Inside a toy robot's chest, this part turns the waist's motion into the swing of both arms. Datum: waist axis y = 0, z = 0; y rearward, x = 0 in the middle.
- A 2 mm steel pin, 10 mm long across the middle and carried there by an ear 3.2 mm wide, moves on an arc from y = −4.7 to 4.7; z is 4.8 at both ends, 6.7 between. The part follows it for 9.1 mm, after 0.3 mm of free travel.
- Each arm has a slot, 3.2 mm wide, from z = 14.2 to 17.6. With the arms shut it slants 28° from the x axis, inner end forward. The point to drive is at x = ±20, y = 12.9 with the arms shut.
- It runs on beds (x 5.2 to 8.2) and rails (x 10.5 to 12.8, back to y = 33.9), tops at z = 11.6, under stops at z = 13.9.
- Above the stops, walls with outer faces 26.7 mm apart can guide it.
- Springs from posts at x = ±15.5, y = −1.7, z = 9.5 pull it forward, 3 N each at most.
- Arms forced shut: 120 N at the pin.
- 200,000 a year.

Everything slides here, so the part is acetal, moulded in one piece. A 2 mm plate fits between beds and stops with 0.3 mm to spare.

The cross bar is sized by arms that are forced shut. The pin pushes near the middle and the arms hold back at x = ±20: 60 N × 16.6 mm = 996 N mm. The slots of the shut arms slant, so they also push each peg outward with 60 N × tan 28° = 32 N, 10.8 mm behind the bar's middle: 346 N mm more. With the bar 11 mm deep, the 1342 N mm and the pull of 32 N make 35 MPa. Half the depth would give 145 MPa, more than acetal bears.

Two paddles hang down to z = 3.2, so the pin stays on them along its whole arc. They are braced back against the bar. The gap between them clears the ear that carries the pin. With the arms shut, their faces stand 0.3 mm behind the pin, which gives the free travel.

From the bar, two wings run back along the rails. They carry 3 mm pegs for the arms' slots, hooks for the springs, and lips that run beside the guide walls and keep the slider straight.

The model, in FreeCAD:

```python
"""Slider, drawn with the arms shut. The waist axis, the brief's datum, lies at y = -170.5, z = 15 here."""

import FreeCAD as App
import Part
from FreeCAD import Vector
from math import acos, atan2, cos, degrees, hypot, radians, sin, tan

THIN_WALL = 1.2
DRAFT = 0.8
GAP = 0.1
PIN_D = 2
ANKLE, WAIST, NECK = (-73, 44), (-170.5, 15), (-126.5, 35)
CRANK, ROOF_PIN = (-46, 26), (-17.5, 31)
LIFT = 84
SHOULDER = (28.6, -153)
ARM_SWING, PEG_X, SLIDER_PEG_D, LOST_MOTION = 56, 20, 3, 0.3  # the cam pin runs on a little after the arms have shut
SLIDER_Z = 26.7
SLIDER_T = 2
RAIL_X = (10.5, 12.8)
WING_END = -149.6
SLIDER_BAR = 11  # the slider's cross bar bears arms that are forced shut, with up to 120 N at the pin
ARM_SPRING_X = 15.5
ARM_SPRING_Z = 24.5
HOOK = 1.6
WELL_X, WELL_WALL = 10.3, 3.1


def polar(centre, radius, angle):
    return centre[0] + radius * cos(radians(angle)), centre[1] + radius * sin(radians(angle))


def bearing(a, b):
    return degrees(atan2(b[1] - a[1], b[0] - a[0]))


def span(a, b):
    return hypot(b[0] - a[0], b[1] - a[1])


def swung(point, centre, angle):
    return polar(centre, span(centre, point), bearing(centre, point) + angle)


WAIST_UP = swung(WAIST, ANKLE, -LIFT)
ROOF_PIN_UP = swung(ROOF_PIN, CRANK, LIFT)
CHEST_LINK, ROOF_LINK, DIAGONAL = span(WAIST, NECK), span(ROOF_PIN, NECK), span(WAIST_UP, ROOF_PIN_UP)
NECK_UP = polar(WAIST_UP, CHEST_LINK, bearing(WAIST_UP, ROOF_PIN_UP)
                + degrees(acos((CHEST_LINK ** 2 + DIAGONAL ** 2 - ROOF_LINK ** 2) / (2 * CHEST_LINK * DIAGONAL))))
CHEST_PITCH = bearing(WAIST_UP, NECK_UP) - bearing(WAIST, NECK)
WAIST_SWING = LIFT + CHEST_PITCH
PEG_LEVER = SHOULDER[0] - PEG_X
STROKE = 2 * PEG_LEVER * tan(radians(ARM_SWING / 2))
PEG = (PEG_X, SHOULDER[1] - STROKE / 2)
CAM_PIN = polar(WAIST, (STROKE + LOST_MOTION) / 2 / sin(radians(WAIST_SWING / 2)), 90 + WAIST_SWING / 2)


def both(solid):
    """A feature, and the same on the other side."""
    return [solid, solid.mirror(Vector(0, 0, 0), Vector(1, 0, 0))]


def whole(half):
    """A symmetric outline from its right half."""
    return [*half, *((-x, y) for x, y in half[::-1] if x)]


def inset(outline, by):
    corners = [complex(*p) for p in outline]
    hand = 1j if sum((a.conjugate() * b).imag for a, b in zip(corners, corners[1:] + corners[:1])) > 0 else -1j
    moved = []
    for a, b, c in zip(corners[-1:] + corners, corners, corners[1:] + corners[:1]):
        m, n = hand * (b - a) / abs(b - a), hand * (c - b) / abs(c - b)
        moved.append(b + by * (m + n) / (1 + (m * n.conjugate()).real))
    return [(p.real, p.imag) for p in moved]


def polygon(points):
    return Part.Face(Part.makePolygon([*points, points[0]]))


def prism(outline, root, tip, draft=DRAFT):
    """An outline at the height root, extruded to tip with draft."""
    foot = [Vector(x, y, root) for x, y in outline]
    top = [Vector(x, y, tip) for x, y in inset(outline, abs(tip - root) * tan(radians(draft)))]
    rings = [foot, top, *([foot[k - 1], foot[k], top[k], top[k - 1]] for k in range(len(foot)))]
    return Part.makeSolid(Part.makeShell([polygon(ring) for ring in rings]))


def rectangle(u0, u1, v0, v1):
    return [(u0, v0), (u1, v0), (u1, v1), (u0, v1)]


def walled(side, x0, x1, root, tip):
    """A side view, from x0 to x1, with draft from the height root to tip."""
    slab = polygon([Vector(x0 - 1, y, z) for y, z in side]).extrude(Vector(x1 - x0 + 2, 0, 0))
    return slab.common(prism(rectangle(x0, x1, -300, 300), root, tip))


def make_slider():
    """The cam pin pushes it back and two springs pull it forward, so an arm that is pulled open by hand only stretches the springs."""
    face, top, guide = CAM_PIN[0] + PIN_D / 2 + LOST_MOTION, SLIDER_Z + SLIDER_T, WELL_X + WELL_WALL + GAP
    plate = prism(whole([(4.9, face), (16, face + 3), (PEG_X + 2.4, face + 12), (PEG_X + 2.4, PEG[1] + 3), (16.5, WING_END), (RAIL_X[0], WING_END),
                         (RAIL_X[0], face + SLIDER_BAR + 5), (RAIL_X[0] - 3, face + SLIDER_BAR)]), SLIDER_Z, top)
    lip = prism(rectangle(guide, guide + THIN_WALL, -163, WING_END - GAP), top, top + 1.8)  # lips that run along the outer faces of the guide walls
    paddle = [(face, SLIDER_Z), (face + 0.08, 18.2), (face + 2.2, 18.2), (face + 3.2, 22.6), (face + 9, SLIDER_Z)]
    paddle = walled(paddle, 1.9, 4.9, top, 18)  # paddles for the cam pin, braced against the bar
    hook = [(-HOOK, SLIDER_Z), (0.04 - HOOK, ARM_SPRING_Z - 1.6), (1, ARM_SPRING_Z - 1.6), (1, ARM_SPRING_Z - 0.6), (0, ARM_SPRING_Z - 0.6), (0, SLIDER_Z)]
    hook = walled([(WING_END + y, z) for y, z in hook], ARM_SPRING_X - HOOK / 2, ARM_SPRING_X + HOOK / 2, top, 22)
    peg = Part.makeCylinder(SLIDER_PEG_D / 2, 3.6, Vector(*PEG, top))
    return plate.multiFuse([*both(lip), *both(paddle), *both(hook), *both(peg)]).removeSplitter()


result = make_slider()
Part.show(result)
```
